A linear axis needs a lid against swarf and drips from above. It is fixed only at its ends, because the carriage runs beneath it and rises on both sides.

Take z from the module's underside and x from its middle. The base is 1,564 mm long, with a 3 mm plate on each end. At each end the cover rests at z = 84.5 on a bearing block 62 mm wide and 35 mm long. The block has M4 threads at x = ±26.5, 7 mm from the base's end, and M5 threads at x = ±22, 29 mm from it.

The carriage has side grooves from x = 57.5 to 62. Their floor is at z = 73.5; their roof falls outward at 24°, from z = 79.6 to 77.6. Pads on the carriage reach z = 84.2. Tool plates pass at z = 90.5, above screw heads 2.75 mm high. The base walls begin at x = 59.5. We build 200 a year.

The cover must span 1,494 mm between the blocks and still fit a thin groove at each edge. A flat strip would hang far too low, so the section is folded: a 76 mm flat top and two 24.5 mm flanks falling at the groove's 24°. The 10 mm drop raises the second moment of area to about 2,900 mm⁴, against 163 mm⁴ for the same strip laid flat. With free ends it still sags about 2.6 mm, so the pads will carry it near the middle.

It is extruded in 6063-T6, 2.5 mm thick. That puts the top at z = 87 and the screw heads at 89.75, which leaves 0.75 mm under a tool plate. The edges clear the groove roofs by 1.2 mm and end just over the base walls' inner rims, so a clinging drop may still fall inside.

The length is 1,570 mm, flush with the end plates. Eight plain clearance holes are the only machining besides trimmed ends.

The part in build123d (millimetres):

```python
"""Cover."""

from math import cos, dist, radians, sin, tan
from build123d import *

CLEARANCE = {3: 3.4, 4: 4.5, 5: 5.5, 6: 6.6}
BASE_L = 1564
END_Y = BASE_L / 2
COVER_Z, COVER_T, COVER_FLAT, FLANK, SLOPE = 87, 2.5, 76, 24.5, 24
COVER_L = BASE_L + 6  # straightened to 0.5, so that its edges run clear in the carriage's grooves
COVER_SCREWS = {4: (26.5, 7), 5: (22, 29)}  # thread: x, distance from the base's end
UP = (0, 0, 1)


def both_sides(half):
    return half + [(-x, *rest) for x, *rest in reversed(half)]


def on_flank(along, below):
    """The point so far down the cover's right flank from its crease, and so far beneath its top."""
    s = radians(SLOPE)
    return COVER_FLAT / 2 + along * cos(s) - below * sin(s), COVER_Z - along * sin(s) - below * cos(s)


def crease(below):
    return COVER_FLAT / 2 - below * tan(radians(SLOPE / 2)), COVER_Z - below


COVER_OUTLINE = both_sides([(*crease(COVER_T), 1), (*on_flank(FLANK, COVER_T), 0.5), (*on_flank(FLANK, 0), 0.5), (*crease(0), 1)])


def shape(corners):
    with BuildSketch() as sketch:
        Polygon(*[c[:2] for c in corners], align=None)
        for radius in sorted({c[2] for c in corners if len(c) > 2}):
            spots = [c[:2] for c in corners if c[2:] == (radius,)]
            fillet([v for v in sketch.vertices() if any(dist((v.X, v.Y), spot) < 0.001 for spot in spots)], radius)
    return sketch.sketch


def pair(x, other):
    return [(-x, other), (x, other)]


def at_both_ends(points):
    """Places (x, distance from the base's end) as places on the base."""
    return [(x, end * (END_Y - y)) for end in (-1, 1) for x, y in points]


def facing(way, point):
    return Plane(point, x_dir=(0, 1, 0) if way[0] else (1, 0, 0), z_dir=way).location


def on_z(z, points, way=UP):
    return [facing(way, (x, y, z)) for x, y in points]


def turned(profile):
    """A body of revolution about z, from its (radius, z) corners."""
    with BuildPart() as body:
        with BuildSketch(Plane.XZ):
            Polygon(*profile, align=None)
        revolve(axis=Axis.Z)
    return body.part


def plain(d, depth):
    return turned([(0, 0), (d / 2, 0), (d / 2, -depth), (0, -depth)])


def cut(hole, places):
    with Locations(*places):
        add(hole, mode=Mode.SUBTRACT)


with BuildPart() as cover:
    with BuildSketch(Plane.XZ):
        add(shape(COVER_OUTLINE))
    extrude(amount=COVER_L / 2, both=True)
    for size, place in COVER_SCREWS.items():
        cut(plain(CLEARANCE[size], COVER_T), on_z(COVER_Z, at_both_ends(pair(*place))))

result = cover.part
```
